Two of these stand upright either side of a quadcopter's camera, joining the lower deck, upper deck and crossbars. 600 a year.

Datum: the camera's tilt pivot; forward and up are positive, in mm. The camera is held by an M2 screw at the pivot and another 6 mm from it, straight above when the camera is level. It tilts from 15 to 45 degrees up. This plate must stop it at 15; a crossbar stops it at 45.

M3 crossbar screws pass at (6, 22.7), (−17.8, 13.7) and (18.8, −13.7). The lower deck, 3 mm thick with its top at −14.2, has a tab from −0.5 to 9.5, and widens again from −9 rearward. The upper deck, 2.5 mm thick with its underside at 6.85, has a tab from −24 to −16, and a shoulder at −30. The tabs are 2.5 mm long, square-cornered, and must not stand out. A spare 2.5 mm hole at (−14.5, −10.9) is for a cable tie up to 2.2 mm wide and 1 mm thick. Crashes load the plate in its own plane.

The loads run in the plate's plane, so a flat plate routed from 2.5 mm phenolic laminate does the job and takes the tabs flush.

The slots have 0.1 mm of play round the lower deck's tab but 0.25 mm over and under the upper one. The lower deck alone then sets the cage's height, and the two decks can't fight each other. A cutter leaves round corners where the tabs are square, so each slot ends in 2.2 mm reliefs. At the rear, an open notch takes the wide part of the lower deck.

The tilt slot is an arc of 6 mm radius, 2.2 mm wide for M2. Its front end is the 15 degree stop. It runs on past 45 degrees, so the crossbar and not the slot stops the camera there. Four windows take out mass and leave struts between the screw holes and the tabs.

The part in CadQuery (millimetres):

```python
"""Cage side plate. Here x runs rearward and y up, and the brief's datum, the tilt pivot, lies at (-52, 26.3)."""

import math
import cadquery as cq

M3_CLEAR, M2_CLEAR = 3.2, 2.2
PLAY = 0.1  # a side, between routed edges that meet
RELIEF = 2.2  # round corner reliefs of the tab slots
BUTTON_H = 1.65
CLAMP_T, ARM_T, MAIN_T, POST_L, TOP_T = 2.5, 5, 3, 21, 2.5
Z_CLAMP = BUTTON_H  # levels add up from the ground: screw heads, clamp plate, arms, lower deck (MAIN), posts, upper deck (TOP)
Z_ARM = Z_CLAMP + CLAMP_T
Z_MAIN = Z_ARM + ARM_T
Z_DECK = Z_MAIN + MAIN_T
Z_TOP = Z_DECK + POST_L
Z_ROOF = Z_TOP + TOP_T
SIDE_T = 2.5
TOP_PLAY = 0.25  # over and under the top plate's tabs: the main plate's tabs alone set the cage's height
BAR_TOP = (-58, 49)
BAR_REAR = (-34.2, 40)
BAR_CHIN = (-70.8, 12.6)
MAIN_TAB, MAIN_SHOULDER, TOP_TAB, TOP_SHOULDER = (-61.5, -51.5), -43, (-36, -28), -22
SIDE_OUTLINE = [(-66, 5.6, 8), (-41.5, 5.6, 2), (-39, 7.5, 0.6), (-39, Z_MAIN - PLAY, 0.4), (MAIN_SHOULDER - PLAY, Z_MAIN - PLAY, 0),
                (MAIN_SHOULDER - PLAY, Z_DECK + PLAY, 0), (-34, Z_DECK + PLAY, 0.6), (-33.5, 23, 16), (TOP_SHOULDER - PLAY, 32, 1), (TOP_SHOULDER - PLAY, 36, 1),
                (-36.5, 46.5, 4), (-41, 39, 4), (-52, 43, 6), (-54.5, 54, 3.8), (-63.4, 52, 3.8), (-58.8, 40, 25), (-59.6, 27, 16), (-68, 18.5, 12), (-77, 15, 0.8), (-77, 12.3, 0.8)]
SIDE_WINDOWS = [[(-67.2, 15, 1.1), (-58.8, 23.8, 2), (-54.5, 24, 1.1), (-52.8, 21.5, 1.1), (-52.8, 14.4, 1.1), (-58, 14.2, 2), (-59.5, 15, 2)],
                [(-49.4, 14.2, 1.1), (-49.4, 20.8, 1.1), (-43, 24, 1.1), (-38.4, 18.6, 1.1), (-46, 14.2, 1.1)],
                [(-42.4, 28.2, 1.1), (-32.4, 27.6, 1.1), (-36.5, 21.5, 1.1)],
                [(-56, 38.8, 1.1), (-39.2, 34.8, 1.1), (-39.2, 30.8, 1.1), (-43.5, 31.2, 3), (-48, 34.6, 4), (-53.5, 34.8, 1.1)]]
TIE_HOLE, TIE_HOLE_D = (-37.5, 15.4), 2.5
PIVOT, SLOT_R, SLOT_END = (-52, 26.3), 6, 68
TILT_MIN = 15
TILT_MAX = 45


def outline(corners):
    """The closed wire through corners (x, y, radius)."""
    points = [cq.Vector(x, y, 0) for x, y, _ in corners]
    wire = cq.Workplane("XY")
    for i, (x, y, radius) in enumerate(corners):
        corner = points[i]
        back = (points[i - 1] - corner).normalized()
        ahead = (points[(i + 1) % len(points)] - corner).normalized()
        half = back.getAngle(ahead) / 2
        start = corner + back * (radius / math.tan(half))
        end = corner + ahead * (radius / math.tan(half))
        middle = corner + (back + ahead).normalized() * (radius / math.sin(half) - radius)
        wire = wire.lineTo(start.x, start.y) if i else wire.moveTo(start.x, start.y)
        if radius:
            wire = wire.threePointArc((middle.x, middle.y), (end.x, end.y))
    return wire.close()


def on_slot(degrees, radius=SLOT_R):
    """Where the camera's upper screw stands at a tilt."""
    return PIVOT[0] + radius * math.sin(math.radians(degrees)), PIVOT[1] + radius * math.cos(math.radians(degrees))


def tilt_slot(width):
    inner, outer = SLOT_R - width / 2, SLOT_R + width / 2
    return (
        cq.Workplane("XY")
        .moveTo(*on_slot(TILT_MIN, outer))
        .threePointArc(on_slot(TILT_MAX, outer), on_slot(SLOT_END, outer))
        .tangentArcPoint(on_slot(SLOT_END, inner), relative=False)
        .threePointArc(on_slot(TILT_MAX, inner), on_slot(TILT_MIN, inner))
        .tangentArcPoint(on_slot(TILT_MIN, outer), relative=False)
        .close()
    )


plate = outline(SIDE_OUTLINE).extrude(SIDE_T)
for opening in [outline(window) for window in SIDE_WINDOWS] + [tilt_slot(M2_CLEAR)]:
    plate = plate.cut(opening.extrude(SIDE_T))

for (y0, y1), z0, z1, play in ((MAIN_TAB, Z_MAIN, Z_DECK, PLAY), (TOP_TAB, Z_TOP, Z_ROOF, TOP_PLAY)):
    length, height = y1 - y0 + 2 * PLAY, z1 - z0 + 2 * play
    centre = cq.Workplane("XY", origin=((y0 + y1) / 2, (z0 + z1) / 2, 0))
    plate = plate.cut(centre.rect(length, height).extrude(SIDE_T))
    plate = plate.cut(centre.rarray(length - RELIEF, 1, 2, 1).slot2D(height + RELIEF, RELIEF, 90).extrude(SIDE_T))

plate = plate.cut(
    cq.Workplane("XY", origin=(MAIN_SHOULDER - PLAY + RELIEF / 2, Z_MAIN + MAIN_T / 2, 0))
    .slot2D(MAIN_T + 2 * PLAY + RELIEF, RELIEF, 90)
    .extrude(SIDE_T)
)

for places, diameter in (([BAR_TOP, BAR_REAR, BAR_CHIN], M3_CLEAR), ([PIVOT], M2_CLEAR), ([TIE_HOLE], TIE_HOLE_D)):
    plate = plate.cut(cq.Workplane("XY").pushPoints(places).circle(diameter / 2).extrude(SIDE_T))

result = plate
```
